Upper half of a toy robot's hollow left arm, for 200,000 toys a year. The datum is the shoulder's axis at the torso's face: x outward, y forward, z up, with the forearm level.

- A driven hub on that axis has a 10 mm journal, a 12.8 mm flange at x 2.0 to 3.6, and a rubber ring (7 mm bore, 1.5 mm cord) at x 5.3. The arm squeezes the ring by 0.3 mm, so that it drives the arm but slips when forced.
- The torso's 21 mm round face has a recess, 8.1 mm in radius and 2.2 mm deep, with a 5 mm rib on its forward side. The arm must stop there 120° above and below level.
- The elbow is at (18.4, 12, −13.8). The forearm runs forward from it, 4° outward, and ends at y 35 in a wall round a 7.6 mm wrist with a flat 3 mm from its axis. Behind that wall the wrist has a 10.4 mm collar, which keeps the hand on.
- A 2.3 mm screw comes up through the lower half at (18.4, 16.2) and ends at z −8.3.
- Lamp wires run inside.
- A shoulder cap is solvent-cemented to both halves of the arm. The root is clamped shut until the cement has set.

The arm has to close round a hub, a ring and a wrist that can't be threaded in from an end, so it is split lengthwise. The seam is level at the root, slopes down the upper arm to the elbow, and is level again along the forearm. That puts it through the axes of both the hub and the wrist, and each half leaves its mould in one straight pull.

It is moulded in ABS with 1.6 mm walls. A rib inside the root has a 9.4 mm bore: 7 + 2 × 1.5 − 2 × 0.3, which gives the squeeze. The root is a 21 mm disc to match the torso. Half of a wedge-shaped lug stands 2 mm out of its face, runs in the torso's recess and meets the rib at 120°.

The screw bites in a 4.8 mm boss at the elbow, 5.5 mm deep. It is 21 mm from the ring, which pushes the halves apart at the root; there the cemented shoulder cap ties them, and the squeeze depends on it. A small moulded pivot decorates the elbow above it. The wrist's bore has the matching flat, so the hand can't turn.

CAD program (CadQuery, mm):

```python
"""Left arm top.

It is drawn as a right arm, with x outward, and mirrored at the end: in the result, outward is -x.
"""

import math
import cadquery as cq

THIN = 1.6
DRAFT = 0.7
PILOT = 1.8
BOSS_D = 4.8
TUBE_D = 7.6
SCREW_GRIP = 5.5  # of thread in its boss
ELBOW_SCREW = 10
ROOT_D = 21
ROOT_LONG = 4.2
HUB_D = 10
FACE_CONE = 2
RING_BORE, RING_CORD, RING_X, RING_SQUEEZE = 7, 1.5, 5.3, 0.3  # O-ring of 70 Shore, greased: it carries the arm's swing, and slips before the motor stalls
POSE_LIMIT = 120
STOP_R = 7.8
STOP_HIGH = 1.9
STOP_HALF = 2.5
FOREARM_OUT = 4
SHOULDER_BALL, SHOULDER_R, ELBOW, ELBOW_R = (6, 0, 0), 9.6, (18.4, 12, -13.8), 8
FOREARM = [(22, 7.4), (22.3, 8.5), (35, 7.6)]  # along, radius
SLEEVE_SLANT = 15  # of the step at which the upper arm's sleeve ends in the elbow
ELBOW_SCREW_Y = 16.2
WRIST_D = 7.6
WRIST_FLAT = 3  # from its axis: it sets the hand's roll
PALM_START = 36.4


def sin(degrees):
    return math.sin(math.radians(degrees))


def cos(degrees):
    return math.cos(math.radians(degrees))


def tan(degrees):
    return math.tan(math.radians(degrees))


def turned(profile, origin=(0, 0, 0), along=(0, 0, 1), seam_way=None):
    """A profile of (distance along the axis, radius), turned about that axis."""
    along = cq.Vector(along).normalized()
    out = cq.Vector(seam_way or ((0, 1, 0) if abs(along.z) > 0.95 else (0, 0, -1)))
    out = (out - along * out.dot(along)).normalized()
    plane = cq.Plane(origin, out, out.cross(along))
    return cq.Workplane(plane).polyline([(r, a) for a, r in profile]).close().revolve(360, (0, 0, 0), (0, 1, 0))


def post(x, y, d, z0, z1, draft):
    """A circle at z0, drawn to z1; it narrows by the draft on the way."""
    high = abs(z1 - z0)
    return turned([(0, 0), (0, d / 2), (high, d / 2 - high * tan(draft)), (high, 0)], (x, y, z0), (0, 0, z1 - z0))


def pilot(x, y, z0, z1):
    """The hole that a tapping screw enters at z0."""
    return post(x, y, PILOT + 0.08, z0, z1, 0.55)


def beyond_plane(origin, normal):
    """A block large enough to hold all of the arm that lies beyond a plane."""
    return cq.Workplane(cq.Plane(origin, None, normal)).rect(60, 60).extrude(30)


def coned(at, r, way):
    """How far along the shoulder's axis a face lies at radius r. Such faces are slightly coned, for draft."""
    return at + way * (r - HUB_D / 2) * tan(FACE_CONE)


ROOT_WALL = 1.9


def forearm(part):
    """Puts a part in its place on the forearm. The forearm's axis is y."""
    return part.rotate((0, ELBOW[1], 0), (0, ELBOW[1], 1), -FOREARM_OUT).translate((ELBOW[0], 0, ELBOW[2]))


def beyond_sleeve(less):
    """All that lies round the elbow's neck, in front of the upper arm's sleeve."""
    origin = cq.Vector(ELBOW) + cq.Vector(0, -less, 1)
    # drafted for each half
    upper, lower = [beyond_plane(origin, (sin(SLEEVE_SLANT), cos(SLEEVE_SLANT), way * tan(1))) for way in (1, -1)]
    r = FOREARM[0][1] - less
    neck = turned([(0, 0), (0, r), (40, r), (40, 0)], along=(0, 1, 0), seam_way=(1, 0, 0.6))
    return upper.union(lower).cut(forearm(neck))


def arm_body(less):
    """Root, upper arm, elbow and forearm. With less: the room inside."""
    root, way = ROOT_D / 2 - less, cq.Vector(ELBOW) - cq.Vector(SHOULDER_BALL)
    face = 0.1 + (ROOT_WALL - 0.1) * less / THIN
    big, small, long = SHOULDER_R - less, ELBOW_R - less, way.Length
    lean = math.degrees(math.asin((big - small) / long))
    shoulder_mid, elbow_mid = (90 - lean / 2) - 45 + 90 - 0, (90 - lean) / 2
    shoulder_mid = 180 - (90 + lean) / 2
    upper = (
        cq.Workplane(cq.Plane(SHOULDER_BALL, way, way.cross(cq.Vector(0.2, -0.3, 1))))
        .moveTo(-big, 0)
        .threePointArc((big * cos(shoulder_mid), big * sin(shoulder_mid)), (big * sin(lean), big * cos(lean)))
        .lineTo(long + small * sin(lean), small * cos(lean))
        .threePointArc((long + small * cos(elbow_mid), small * sin(elbow_mid)), (long + small, 0))
        .close()
        .revolve(360, (0, 0, 0), (1, 0, 0))
        .intersect(beyond_plane((face + 0.5, 0, 0), (1, 0, 0)))
        .cut(beyond_sleeve(less))
    )
    (neck_end, neck), (cuff_start, cuff), (wrist_end, wrist) = FOREARM
    sleeve = [(ELBOW[1], 0), (ELBOW[1], neck - less), (neck_end + less, neck - less), (cuff_start + less, cuff - less), (wrist_end - less, wrist - less), (wrist_end + 0.3 - less, 0)]
    return (
        turned([(coned(face, 0, 1), 0), (coned(face, root, 1), root), (ROOT_LONG, root), (ROOT_LONG + 1.2, root - 1.6), (ROOT_LONG + 1.2, 0)], along=(1, 0, 0), seam_way=(0, -1, 1))
        .union(upper)
        .union(forearm(turned(sleeve, along=(0, 1, 0), seam_way=(1, 0, 0.6))))
    )


def under_arm_seam():
    """All that lies under the seam of the arm's halves, which slopes with the upper arm."""
    way = cq.Vector(ELBOW[0] - SHOULDER_BALL[0], ELBOW[1], 0)
    under = (
        cq.Workplane(cq.Plane(SHOULDER_BALL, way, way.cross(cq.Vector(0, 0, 1))))
        .polyline([(-60, 0), (-60, -60), (80, -60), (80, ELBOW[2]), (way.Length - 1.5, ELBOW[2]), (2, 0)])
        .close()
        .extrude(80, both=True)
    )
    # it stays level in the root
    level = cq.Workplane("XZ").polyline([(-20, 0), (-20, -30), (7.4, -30), (3.2, 0)]).close().extrude(30, both=True)
    return under.union(level)


def wrist_flat(wider):
    """All that lies beyond the flat on the wrist, which faces the body."""
    start = FOREARM[2][0] - THIN
    return (
        cq.Workplane("XY")
        .box(WRIST_D - WRIST_FLAT - wider, PALM_START - 0.2 - start, 2 * WRIST_D, centered=False)
        .translate((-WRIST_D, start, -WRIST_D))
    )


def arm_bores():
    """For the hub and for the wrist."""
    hub_r, wrist_r, start = HUB_D / 2 + 0.1, WRIST_D / 2 + 0.05, FOREARM[2][0] - 3
    hub = turned([(-3, 0), (-3, hub_r), (3, hub_r), (3, 0)], along=(1, 0, 0))
    wrist = turned([(start, 0), (start, wrist_r), (start + 5, wrist_r), (start + 5, 0)], along=(0, 1, 0))
    return hub, forearm(wrist.cut(wrist_flat(0.05)))


ELBOW_SEAT = ELBOW[2] - ELBOW_SCREW + SCREW_GRIP


def arm_shell():
    x, z, r = ELBOW[0], ELBOW[2], RING_BORE / 2 + RING_CORD - RING_SQUEEZE
    # the rib that squeezes the slip ring, and the screw's boss
    room = (
        arm_body(THIN)
        .cut(turned([(RING_X - 1, r), (coned(RING_X - 1, 14, -1), 14), (coned(RING_X + 1, 14, 1), 14), (RING_X + 1, r)], along=(1, 0, 0), seam_way=(0, -1, 1)))
        .cut(post(x, ELBOW_SCREW_Y, BOSS_D, z, z + 12, -DRAFT))
        .cut(post(x, ELBOW_SCREW_Y, TUBE_D - 0.8, z, z - 12, -DRAFT))
    )
    lug = turned([(coned(-STOP_HIGH, 0, 1), 0), (coned(-STOP_HIGH, STOP_R, 1), STOP_R), (0.8, STOP_R), (0.8, 0)], along=(1, 0, 0), seam_way=(0, 1, 0))
    for way in (1, -1):
        flank = cq.Vector(0, -sin(POSE_LIMIT), way * cos(POSE_LIMIT))
        lug = lug.intersect(beyond_plane(flank * STOP_HALF, flank))
    pivot = turned([(z + 5, 0), (z + 5, 3.2), (z + 8.2, 3.05), (z + 8.2, 2.1), (z + 7.8, 1.9), (z + 8.2, 1.6), (z + 8.2, 0)], (x, ELBOW_SCREW_Y, 0))  # mock pivot
    hub_bore, wrist_bore = arm_bores()
    return arm_body(0).union(lug).union(pivot).cut(room).cut(hub_bore).cut(wrist_bore)


def make_right_arm_top():
    return (
        arm_shell()
        .cut(under_arm_seam())
        .cut(pilot(ELBOW[0], ELBOW_SCREW_Y, ELBOW[2] - 0.5, ELBOW_SEAT + ELBOW_SCREW + 0.8))
    )


piece = make_right_arm_top()

result = piece.mirror("YZ")
```
